A small mitre gear sits on the 6 mm input shaft of a reducer in a robot's wrist. Something has to hold it at the right depth of mesh and pass its thrust to the shaft. Measure from the point where the two gears' axes cross.

- The gear's back face, 16 mm across, belongs at 19 mm.
- The shaft's shoulder, 8 mm across, is at 30.5 mm and turns with the gear.
- The reducer's case, which stands still, begins at 31 mm and closes to 8.1 mm round the shaft.
- Thrust about 20 N, at up to 5,100 rpm.
- Grease all round.
- 300 pieces a year.

The distance from shoulder to gear is 30.5 − 19 = 11.5 mm, and that length is the one size that matters, since any error goes straight into the gears' mesh. So the part is a plain sleeve, turned from C45 bar and faced to length.

The bore is 6.1 mm, so it slides on to the shaft and its ends can settle square. The outside is 9 mm: a little more than the shoulder, so the whole shoulder bears, and a wall of 1.45 mm that is easy to turn. It stops 0.5 mm short of the fixed case and can't rub. At 20 N the contact pressure is only 1 to 2 MPa, so it needs no hardening. It is tumbled to take off burrs, and blackened.

The part in build123d (millimetres):

```python
"""Gear spacer. From the shoulder of reducer 6's input it sets the mitre gear's mounting distance, and takes its thrust."""

from typing import NamedTuple
from build123d import *

LEAD_IN = 0.5


class Wave(NamedTuple):
    """Strain-wave unit with a cross-roller bearing and an input shaft: z = 0 is the seat of its case flange, the output's face looks to +z."""

    flange: float
    flange_z: tuple
    front: float
    front_z: float
    rear: float
    rear_z: float
    output: float
    reach: float
    shaft: float
    shaft_z: float


REDUCER_6 = Wave(70, (0, 6), 54, 16, 48, -17, 44, 19, 6, -40)  # size 14
REDUCER_6_Y = -48
BEVEL_BORE = 6
BEVEL_BACK = 19
X, Y, Z = Vector(1, 0, 0), Vector(0, 1, 0), Vector(0, 0, 1)


def seat(at, out, x=None):
    """A place whose z axis is out. On a face across x its own x runs along y, on the others along x."""
    return Plane(at, x or (Y if abs(out.X) > 0.9 else X), out).location


def outline(points):
    """A face through (x, y) or (x, y, corner radius)."""
    with BuildSketch() as sketch:
        Polygon(*(p[:2] for p in points), align=None)
        for x, y, r in (p for p in points if len(p) == 3):
            fillet(sketch.vertices().sort_by_distance((x, y, 0))[0], r)
    return sketch.sketch.face()


def turned(section, at=(0, 0, 0), way=Z):
    """A solid of revolution from (radius, height) or (radius, height, corner radius)."""
    return Solid.revolve(Plane.XZ * outline(section), 360, Axis.Z).moved(seat(at, way))


def stepped(outer, inner=(), lead=LEAD_IN):
    """A lathe section from rows (diameter, from, to) along the axis, with a chamfer on each proud corner."""

    def side(rows, sign):
        points = []
        for k, (d, z0, z1) in enumerate(rows):
            for z, into, other in ((z0, 1, k - 1), (z1, -1, k + 1)):
                proud = not 0 <= other < len(rows) or sign * (d - rows[other][0]) > 4 * lead
                corner = [(d / 2 - sign * lead, z), (d / 2, z + into * lead)] if proud and d and lead else [(d / 2, z)]
                points += corner[::into]
        return points

    return side(outer, 1) + side(inner or [(0, outer[0][1], outer[-1][2])], -1)[::-1]


GEAR_SPACER = stepped([(9, BEVEL_BACK, REDUCER_6.rear_z - REDUCER_6_Y - 0.5)], [(BEVEL_BORE + 0.1, BEVEL_BACK, REDUCER_6.rear_z - REDUCER_6_Y - 0.5)], 0)

with BuildPart() as spacer:
    add(turned(GEAR_SPACER))

result = spacer.part
```
